In a spring-applied holding brake this part is the electromagnet's body: it must draw a steel armature, 34.4 mm outside and 8.8 mm inside, across 0.15 mm against four springs of 19.3 N. From its front face (z = 0, seen from the rear) it takes a coil on a bobbin 26.6 mm outside, 18.6 mm inside and 23.1 mm long, a coil terminal 2.9 × 5.2 × 2.9 mm centred at x 7, z 2.8 with its top at y 15.1 (two 1 mm pins of the brake's socket enter it from above, at z 1.5 and 4.1), three pillars with 4 mm long M2 studs at 15.3 mm radius (30°, 150°, 270°), and the springs, 3.2 mm across and 12.15 mm long as fitted. It slides into a 35 mm bore round a 7.6 mm shaft, and its back meets two M2.5 screws (90°, 270°) reaching in 3.5 mm and a 2 mm dowel (0°), all at 12.4 mm radius; 30,000 a year.

The flux needs a closed pot of soft iron. Carbon-free sintered steel gives one with its deep coil pocket already pressed in; cutting that pocket from bar would be slow at 30,000 a year. The poles and the outside are then ground.

The body is 34.95 mm across and 30 mm long. The pocket, 26.8 by 18.4 mm and 23.6 deep, leaves an inner pole of about 170 mm² after the spring holes. To balance 77 N it works at about 0.85 T, which sintered iron carries easily. The 6.4 mm floor gives the flux more section than that pole.

The springs sit in the inner pole, in 3.4 mm holes 12 mm deep at 6.7 mm radius. That leaves 0.8 mm of iron on both sides of each hole. The pillars' threads lie in the outer pole. A 3 mm notch keeps the terminal within the round outline, so the yoke slides in complete.

CAD program (build123d, mm):

```python
"""Brake yoke."""

from dataclasses import dataclass
from build123d import *

DOWEL_D = 2
DOWEL_IN = 2.5
LEAD_IN, PUNCH_LAND = 0.3, 0.2  # a sintered chamfer ends in a flat
CORED_R = 12.4
YOKE_D = 34.95
YOKE_ID = 8.4
YOKE_L = 30
POCKET_D, POCKET_ID, POCKET_L = 26.8, 18.4, 23.6  # for the brake coil
NOTCH_W = 3
NOTCH_L = 5.4
SPRINGS, SPRING_R, SPRING_HOLE, SPRING_DEPTH = 4, 6.7, 3.4, 12
GUIDE_R, GUIDE_ANGLE, GUIDE_THREAD, YOKE_THREAD = 15.3, 30, 4.8, 4.2


@dataclass(frozen=True)
class Port:
    """The socket over the coil terminal. The yoke uses only its x, which places the notch."""
    x: float
    y: float
    station: float
    pad: tuple
    plate: tuple
    shroud: tuple
    pins: tuple
    screws: tuple
    cable_d: float
    cable_h: float


BRAKE = Port(7, 26.4, 48.8, (19.6, 17.4), (19.6, 17.4), (6, 8.4), ((0, -1.27), (0, 1.27)), ((7.4, 6.3), (-7.4, -6.3)), 4.7, 6.1)
UP = (Align.CENTER, Align.CENTER, Align.MIN)
DOWN = (Align.CENTER, Align.CENTER, Align.MAX)


def ring(outside, inside, z=0):
    with BuildSketch(Plane.XY.offset(z)) as sketch:
        Circle(outside / 2)
        Circle(inside / 2, mode=Mode.SUBTRACT)
    return sketch.sketch


with BuildPart() as yoke:
    Cylinder(YOKE_D / 2, YOKE_L - LEAD_IN, align=UP)
    with Locations((0, 0, YOKE_L)):
        Cone(YOKE_D / 2 - PUNCH_LAND, YOKE_D / 2 - PUNCH_LAND - LEAD_IN, LEAD_IN, align=DOWN)
    Hole(YOKE_ID / 2)
    extrude(ring(POCKET_D, POCKET_ID), POCKET_L, mode=Mode.SUBTRACT)
    with Locations((BRAKE.x, POCKET_ID / 2)):
        Box(NOTCH_W, YOKE_D / 2, NOTCH_L, align=(Align.CENTER, Align.MIN, Align.MIN), mode=Mode.SUBTRACT)
    with PolarLocations(SPRING_R, SPRINGS, 45):
        Cylinder(SPRING_HOLE / 2, SPRING_DEPTH, align=UP, mode=Mode.SUBTRACT)
    with PolarLocations(GUIDE_R, 3, GUIDE_ANGLE):
        Cylinder(1, GUIDE_THREAD, align=UP, mode=Mode.SUBTRACT)
    with Locations((0, 0, YOKE_L)), PolarLocations(CORED_R, 2, 90):
        Hole(1.25, YOKE_THREAD)
    with Locations((CORED_R, 0, YOKE_L)):
        Hole(DOWEL_D / 2, DOWEL_IN)

result = yoke.part
```
